Three wrist joints of a robot arm need this motor housing, so 600 are made a year. It holds the motor and front bearing, and is clamped between gear and link.

Datum: the gear's mounting face, z = 0, with z toward the output.
- Gear: brim Ø70 with a Ø50 recess 2 deep; the cup's inside is Ø35, clear up to z = 17.
- Eight M3 screws on Ø64, at 30, 60, 120 and 150° and opposite, pass through gear and housing into the link. Two M3 screws at 0 and 180° hold the gear to the housing alone. A Ø3 pin at 90° locates the link.
- Link: bore Ø58, its face at z = -4.5.
- Stator: Ø50, z = -16 to -8, with 4 mm of windings at each end, up to Ø46.4.
- Shaft: Ø17. Bearing 17 x 26 x 5 from z = -3, with a 0.8 mm spring space above; seal 17 x 23 x 3 from z = 3.
- Rear flange: Ø50 spigot, 2 long, at z = -23.5; four M2 screws on Ø54, at 45, 135, 225 and 315°.
- Gear peak 36 N m; motor up to 0.5 N m; brake 0.3 N m.

Stator, bearing and gear must share one axis, or the air gap and the gear run out. I turn all their seats in one piece of 6061-T6, which also carries the motor's heat to the link.

The gear's 36 N m passes through the clamped 4.5 mm flange into the link, so the body behind it reacts at most the motor's 0.5 N m. Its wall is 4 mm, which leaves about 1 mm either side of the M2 threads.

The stator slides in from the rear with 0.05 mm on the diameter for adhesive, and stops on a shoulder bored Ø48.2, outside the windings.

To keep the joint short, bearing and seal sit in a Ø31 boss that reaches into the gear's cup and clears it by 2 mm all round. The bearing seat is 5.8 mm deep, which gives the spring its space. A Ø49.97 spigot, 1.5 mm high, centres the gear without touching the bottom of its recess.

The model, in build123d:

```python
"""Small housing."""

import math
from typing import NamedTuple
from build123d import *

LEAD_IN = 0.4  # chamfer on bores, spigots and shaft ends
SLIP = 0.03
BOND = 0.05
CLEAR = {2: 2.4, 2.5: 2.9, 3: 3.4, 4: 4.5, 5: 5.5, 6: 6.6, 8: 9}
PITCH = {2: 0.4, 2.5: 0.45, 3: 0.5, 4: 0.7, 5: 0.8, 6: 1, 10: 0.75}  # M10 is a fine thread
PIN_D = 3


class Frame(NamedTuple):
    """What drives with one motor diameter share."""
    name: str
    stator_d: float
    stator_bore: float
    winding_h: float
    rotor_bore: float
    housing_d: float
    front_wall: float
    bearing: str
    shaft_d: float
    bearing_d: float
    bearing_w: float
    waves: int  # of the wave spring
    seal_d: float
    seal_w: float
    nose_d: float  # the motor shaft's end, and the seal round it in the output flange
    nose_seal_d: float
    tube_d: float
    brake_d: float
    brake_l: float
    post_r: float
    board_d: float
    plate_t: float  # of the output flange
    sensor_d: float
    sensor_t: float
    sensor_hub_t: float
    sensor_dish_d: float
    window_w: float
    window_r: float
    rim_pcd: float
    rim_screw: tuple
    radial_screw: tuple
    radial_thread_l: float
    amplifier_d: float
    amplifier_post_r: float
    web_t: float  # of the arm's web that is screwed to the torque sensor


SLIM_FRAME = Frame("Slim", stator_d=50, stator_bore=35, winding_h=4, rotor_bore=26, housing_d=58, front_wall=3,
                   bearing="6803", shaft_d=17, bearing_d=26, bearing_w=5, waves=4, seal_d=23, seal_w=3, nose_d=15, nose_seal_d=21, tube_d=12,
                   brake_d=38, brake_l=14, post_r=22.5, board_d=57, plate_t=3, sensor_d=66, sensor_t=8, sensor_hub_t=6, sensor_dish_d=50, window_w=6, window_r=1.6,
                   rim_pcd=58, rim_screw=(3, 10), radial_screw=(3, 10), radial_thread_l=5.7, amplifier_d=48, amplifier_post_r=14, web_t=5)
GEAR_EFFICIENCY = 0.75
SPRING_ROOM = 0.8
STATOR_RIM = 1.8
REAR_FLANGE_T = 5
REAR_SPIGOT_L = 2
REAR_SCREW = (2, 8)
BRIM_T = 3
TUBE_COLLAR_L = 1
OUTPUT_RING_T = 2
SHIM_T = 0.5
POST_L = 22
READER_T = 3
READ_GAP = 0.5
TIE_ANGLES, MOUNT_ANGLES, MOUNT_PIN_ANGLE = (0, 180), (30, 60, 120, 150, 210, 240, 300, 330), 90
REAR_ANGLES = (45, 135, 225, 315)


class Drive(NamedTuple):
    """A hat-type strain wave gear unit of the high-torque series, with the motor and the sensor hub that go with it."""
    name: str
    frame: Frame
    size: int
    ratio: int
    average: float  # the gear's limits, N m: without end, and in starting and stopping
    peak: float
    gear_d: float
    gear_pcd: float
    gear_l: float
    ring_h: float
    cup_d: float
    spline_d: float
    spline_w: float
    spline_pcd: float
    gear_screw: float
    tie_l: float
    mount_l: float
    spline_screw_l: float
    flange_t: float
    stack: float
    motor_torque: float
    brake_torque: float
    hub_d: float
    hub_pcd: float
    hub_screw: tuple
    blade_t: float  # the sensor's eight upright blades carry the tilt, and give way to torque
    gauge_web: tuple  # width and thickness of its four flat webs, which torque shears

    @property
    def rated(self):
        return min(self.average, int(self.motor_torque * self.ratio * GEAR_EFFICIENCY))

    @property
    def stack_top(self):
        return -(self.frame.front_wall + 1 + self.frame.winding_h)

    @property
    def winding_end(self):
        return self.stack_top - self.stack - self.frame.winding_h

    @property
    def rear_face(self):
        return self.winding_end - 1.5 - REAR_FLANGE_T

    @property
    def housing_end(self):
        return self.rear_face + REAR_FLANGE_T - REAR_SPIGOT_L

    @property
    def board_z(self):
        return self.rear_face - brake_lug_t(self.frame) - POST_L

    @property
    def track_z(self):
        return self.board_z + READER_T + READ_GAP

    @property
    def shaft_end(self):
        return self.track_z + OUTPUT_RING_T + SHIM_T + TUBE_COLLAR_L + 0.5

    @property
    def sensor_z(self):
        return self.gear_l + self.frame.plate_t + self.gear_screw + 0.5

    @property
    def sensor_face(self):
        return self.sensor_z + self.frame.sensor_t


def brake_lug_t(frame):
    return frame.brake_l + 7 + READ_GAP + READER_T - POST_L


SMALL = Drive("Small", SLIM_FRAME, size=14, ratio=100, average=14, peak=36, gear_d=70, gear_pcd=64, gear_l=23.5, ring_h=16, cup_d=36, spline_d=50, spline_w=6.5, spline_pcd=44,
              gear_screw=3, tie_l=20, mount_l=25, spline_screw_l=8, flange_t=4.5, stack=8, motor_torque=0.25, brake_torque=0.3, hub_d=36, hub_pcd=28, hub_screw=(4, 12),
              blade_t=0.8, gauge_web=(4, 0.4))


class Holes(NamedTuple):
    """Like holes, each down the -Z of its place. kind: drill, tap, ream or counterbore; mouth: a countersink's diameter."""
    places: list
    d: float
    depth: float
    kind: str = "drill"
    through: bool = True
    mouth: float = 0


STANDING = (Align.CENTER, Align.CENTER, Align.MIN)
FLIP = Rot(180, 0, 0)


def circle_of(pcd, angles, z=0, turn=Location()):
    return [Rot(0, 0, angle) * Pos(pcd / 2, 0, z) * turn for angle in angles]


def drill(*patterns):
    for holes in patterns:
        if holes.mouth:
            with Locations(*holes.places):
                CounterSinkHole(holes.d / 2, holes.mouth / 2, holes.depth, 90)
            continue
        with Locations(*[place * Pos(0, 0, -holes.depth) for place in holes.places]):
            Cylinder(holes.d / 2, holes.depth, align=STANDING, mode=Mode.SUBTRACT)
            if holes.kind == "tap" and not holes.through:  # the drill goes deeper
                Cylinder((holes.d - PITCH[holes.d]) / 2, 3 * PITCH[holes.d], align=(Align.CENTER, Align.CENTER, Align.MAX), mode=Mode.SUBTRACT)


def outline(*corners):
    """Half the section of a round piece, as (radius, z), from corners (diameter, z) or (diameter, z, chamfer)."""
    points, result = [(c[0] / 2, c[1]) for c in corners], []
    for k, (p, corner) in enumerate(zip(points, corners)):
        for q in (points[k - 1], points[(k + 1) % len(points)]) if len(corner) > 2 else ():
            result.append(tuple(a + (b - a) * corner[2] / math.dist(p, q) for a, b in zip(p, q)))
        result += [p] * (len(corner) == 2)
    return result


def turn(profile, mode=Mode.ADD, at=Location()):
    with BuildSketch(Plane.XZ) as section:
        with BuildLine():
            Polyline(*profile, close=True)
        make_face()
    revolve(section.sketch.moved(at), Axis.Z.located(at), mode=mode)


def turned(profile, *holes):
    with BuildPart() as piece:
        turn(profile)
        drill(*holes)
    return piece.part


def housing_profile(drive):
    f = drive.frame
    bearing_top = f.bearing_w - f.front_wall
    nose = bearing_top + f.seal_w + 2
    return outline((f.stator_d + BOND, drive.housing_end, LEAD_IN), (f.housing_d - SLIP, drive.housing_end, LEAD_IN), (f.housing_d - SLIP, -drive.flange_t),
                   (drive.gear_d, -drive.flange_t, LEAD_IN), (drive.gear_d, 0, LEAD_IN), (drive.spline_d - SLIP, 0), (drive.spline_d - SLIP, BRIM_T / 2, LEAD_IN),
                   (f.bearing_d + 5, BRIM_T / 2), (f.bearing_d + 5, nose, LEAD_IN), (f.shaft_d + 2, nose), (f.shaft_d + 2, nose - 1), (f.seal_d, nose - 1), (f.seal_d, bearing_top + SPRING_ROOM, 0.2),
                   (f.bearing_d + SLIP, bearing_top + SPRING_ROOM), (f.bearing_d + SLIP, -f.front_wall, LEAD_IN), (f.stator_d - STATOR_RIM, -f.front_wall), (f.stator_d - STATOR_RIM, drive.stack_top), (f.stator_d + BOND, drive.stack_top))


def rear_screws(frame, z):
    return circle_of((frame.stator_d + frame.housing_d) / 2, REAR_ANGLES, z, FLIP)


def housing_holes(drive):
    """From the front, and from the rear."""
    front = [Holes(circle_of(drive.gear_pcd, angles), d, drive.flange_t, kind)
             for angles, d, kind in ((MOUNT_ANGLES, CLEAR[drive.gear_screw], "drill"), (TIE_ANGLES, drive.gear_screw, "tap"), ([MOUNT_PIN_ANGLE], PIN_D + SLIP, "ream"))]
    return front, [Holes(rear_screws(drive.frame, drive.housing_end), REAR_SCREW[0], 6, "tap", False)]


drive = SMALL

front, rear = housing_holes(drive)

result = turned(housing_profile(drive), *front, *rear)
```
